- Holds the end of one steel string on a guitar's tailpiece.
- Datum: the upper face of the tailpiece plate, which is brass, 2 mm thick, with a 2.6 mm hole.
- String: up to 1.17 mm thick. It ends either in a loop, dropped over the post from above, or in a ball too big for a 2 mm hole.
- The string leaves nearly parallel to the plate, between 1 and 2 mm above it, and pulls with about 100 N for good.
- Under the plate there is about 6 mm of room, down to the soundboard.
- It must not turn or loosen, and can't be reached from below once the guitar is built.
- Bright, safe to touch.
- Six per guitar, 6,000 a year.

The post has to serve two kinds of string and hold without a nut, so it is a small turned rivet. Brass C260 turns well enough and is soft enough to close over. A thin nickel plate keeps it bright. Sharp edges on the head wouldn't be safe to touch, so both are rounded by 0.3 mm.

A loop sits round the 4 mm neck, 3.2 mm high, under a 6 mm head that stops it from slipping off. For ball ends, a 1.6 mm eye runs through the neck in the direction of pull. It passes the 1.17 mm string but not the ball, and leaves 1.2 mm of brass on each side.

The neck forms a shoulder on the plate. The 2.5 mm stem goes through and is closed to a head 4 mm wide and 0.8 mm high, well inside the room below. The closing force also passes through the neck, which has only 6.3 mm² of brass beside the eye, against 12.6 mm² in the rivet head. A plain press would crush the eye, so the stem is closed by orbital riveting, with a steel pin filling the eye.

Bending is the weak point. With the string in the eye, 1.6 mm up, the stem sees 100 x 1.6 / 1.53 mm³ = 105 MPa, before the shoulder's support is counted. A loop that pulls from 2 mm up makes it 100 x 2 / 1.53 mm³ = 130 MPa. Soft brass yields at about 110 MPa, so the stem alone would bend. The post relies on a shoulder drawn tight to the plate, and must be tested under load with the string 2 mm up.

The model, in CadQuery:

```python
"""String post. It stands on the plate at z = 0. A string's loop drops over its head; a ball-end string is threaded through its eye."""

import cadquery as cq

TAIL_T = 2
POST_HEAD = (6, 1)  # diameter and height
HEAD_ROUND = 0.3  # both edges of the head, safe to touch
POST_NECK, POST_STEM, RIVET_HEAD, POST_EYE = (4, 3.2), 2.5, (4, 0.8), 1.6
riveted = True

tail = RIVET_HEAD[1] * (RIVET_HEAD[0] / POST_STEM) ** 2
post = (
    cq.Workplane("XY")
    .circle(POST_NECK[0] / 2)
    .extrude(POST_NECK[1])
    .faces(">Z")
    .workplane()
    .circle(POST_HEAD[0] / 2)
    .extrude(POST_HEAD[1])
    .edges(cq.selectors.RadiusNthSelector(-1))  # the widest circles: the head's two edges
    .fillet(HEAD_ROUND)
)
stem = cq.Workplane("XY").circle(POST_STEM / 2).extrude(-(TAIL_T + (0 if riveted else tail)))
post = post.union(stem)
if riveted:
    rivet_head = (
        cq.Workplane("XY", origin=(0, 0, -TAIL_T))
        .circle(RIVET_HEAD[0] / 2)
        .extrude(-RIVET_HEAD[1])
    )
    post = post.union(rivet_head)
eye = (
    cq.Workplane("XZ", origin=(0, 0, POST_NECK[1] / 2))
    .circle(POST_EYE / 2)
    .extrude(POST_HEAD[0] / 2, both=True)
)
post = post.cut(eye)

result = post
```
